A toy robot's boot holds a small gear drive, and this piece positions its shafts and carries the motor. Take the 2 mm wheel axle as origin, with X toward the motor and Z toward the gears. Two fixed 2 mm pins, 16 mm long, stand at X 10.5 and 21; the motor shaft is at X 31.5. The motor sits on the side away from the gears, with a 6.15 mm boss and M2 holes 12.4 mm apart across X. Its body is 20.4 mm round, with flats 15.4 mm apart that face along X. The axle's collar must run at Z 4.2, the gear at X 10.5 starts at Z 4.8, and the wheel begins at Z -3.6. A cover closes the gears, with screws at (21, ±11.8), and holds the far ends of the pins in blind holes. The boot's shells hold the drive at (33, ±14.8) in 4.2 mm bores from both sides; the bosses round these bores end at Z 0, on the gears' side, and at Z -1.6. The floor is 12 mm from the axle. Stalled, the axle passes 95 mN m through a gear of 8 mm pitch radius; the robot weighs 4.9 N. Two a robot, 200,000 a year.

All the shaft positions belong in one piece, so that the centre distances come from one cavity. Acetal lets the axle run in a plain hole, without bushes, and injection moulding forms every boss at once.

The base is a plate 1.6 mm thick with rounded ends of 10.3 mm radius, which stays 1.7 mm off the floor. Round the axle, bosses on both faces lengthen the 2.2 mm hole to 7.5 mm, because the wheel overhangs. The upper boss ends at Z 4.1 and carries the collar.

The stalled tooth force is 95 / 8 = 12 N. The pin at X 10.5 takes it, and the gear that drives its own adds 12 × 2.5 / 8 = 3.8 N in the same direction, 16 N in all. The pin is held over 6.7 mm in a tall boss that also lifts its gear clear of the one beside it. Pin holes are blind, here and in the cover, so the pins cannot creep out.

The motor's boss centres in a 6.25 mm hole. Pegs 4 mm wide on both faces enter the boot's bores, and ears between them take the clamping. A low rim locates the cover.

The model, in build123d:

```python
"""Gearbox frame."""

import math
from build123d import *

CASE_WALL = 1.6
DRAFT = 0.8
BOSS_DRAFT = 0.6
CLEAR_D = 2.6
MODULE = 0.5
PINION_TEETH = 10
WHEEL_TEETH = 32
CENTRES = MODULE * (PINION_TEETH + WHEEL_TEETH) / 2
LAYERS = (1.6, 5.1, 8.9)
PIN_D = 2
PIN_L = 16
RUN_D = 2.2
HUB_D = 3.8
CASE_R = 10.3
CASE_DEEP = 13
THRUST = 1
COVER_SCREWS = ((21, -11.8), (21, 11.8))
MOUNTS, MOUNT_D = ((33, -14.8), (33, 14.8)), 4
COLLAR_T = 0.9
MOTOR_BOSS = 6.15
MOTOR_HOLES = 12.4


def tan(degrees):
    return math.tan(math.radians(degrees))


def peg(at, d, z0, z1, draft=DRAFT):
    """A round of diameter d at z0, which narrows toward z1 by the draft."""
    plane = Plane((*at, z0), (1, 0, 0), (0, 0, z1 - z0))
    if draft:
        return Solid.make_cone(d / 2, d / 2 - abs(z1 - z0) * tan(draft), abs(z1 - z0), plane)
    return Solid.make_cylinder(d / 2, abs(z1 - z0), plane)


def gear_case(z0, z1, grow=0.0, draft=DRAFT):
    with BuildPart() as case:
        with BuildSketch(Plane.XY.offset(z0)):
            with Locations((1.5 * CENTRES, 0)):
                SlotCenterToCenter(3 * CENTRES, 2 * (CASE_R + grow))
        extrude(amount=z1 - z0, taper=draft)
    return case.part


def gear_pins():
    return [(k * CENTRES, 0) for k in (1, 2)]


with BuildPart() as frame:
    with BuildSketch():
        with Locations((1.5 * CENTRES, 0)):
            SlotCenterToCenter(3 * CENTRES, 2 * CASE_R)
        for (x, y), d in ((COVER_SCREWS[1], 6), (MOUNTS[1], 7)):
            with Locations((x, 0)):
                SlotCenterToCenter(2 * y, d, rotation=90)
    extrude(amount=-CASE_WALL)
    add(gear_case(0, THRUST, -1.35, 3) - gear_case(0, THRUST, -2.4, 0))  # locates the cover
    for at in [(0, 0), *gear_pins()]:
        add([peg(at, 4.6, 0, THRUST), peg(at, 4.4, -CASE_WALL, -2 * CASE_WALL - 0.2)])
    add(peg(gear_pins()[0], HUB_D + 0.1, THRUST, LAYERS[1] - 0.5, BOSS_DRAFT))  # lifts the second gear over the first
    add(peg((0, 0), HUB_D + 0.1, THRUST, LAYERS[1] - COLLAR_T - 0.1, BOSS_DRAFT))  # carries the axle's collar
    add([peg(at, MOUNT_D, z0, z1, 1) for at in MOUNTS for z0, z1 in ((0, 4), (-CASE_WALL, -CASE_WALL - 4))])
    add([peg(at, PIN_D, LAYERS[1], CASE_DEEP + 0.9 - PIN_L, 0) for at in gear_pins()], mode=Mode.SUBTRACT)
    Hole(RUN_D / 2, 9)
    add([peg(at, 1.5, -CASE_WALL, z, -1) for at in MOUNTS for z in (-CASE_WALL - 5, 5)], mode=Mode.SUBTRACT)
    with Locations(*COVER_SCREWS):
        Hole(CLEAR_D / 2, 9)
    with Locations((3 * CENTRES, 0)):
        Hole(MOTOR_BOSS / 2 + 0.05, 9)
        with GridLocations(0, MOTOR_HOLES, 1, 2):
            Hole(1.1, 9)
            Cylinder(2.3, THRUST, align=(Align.CENTER, Align.CENTER, Align.MIN), mode=Mode.SUBTRACT)  # room for the screws' heads

result = frame.part
```
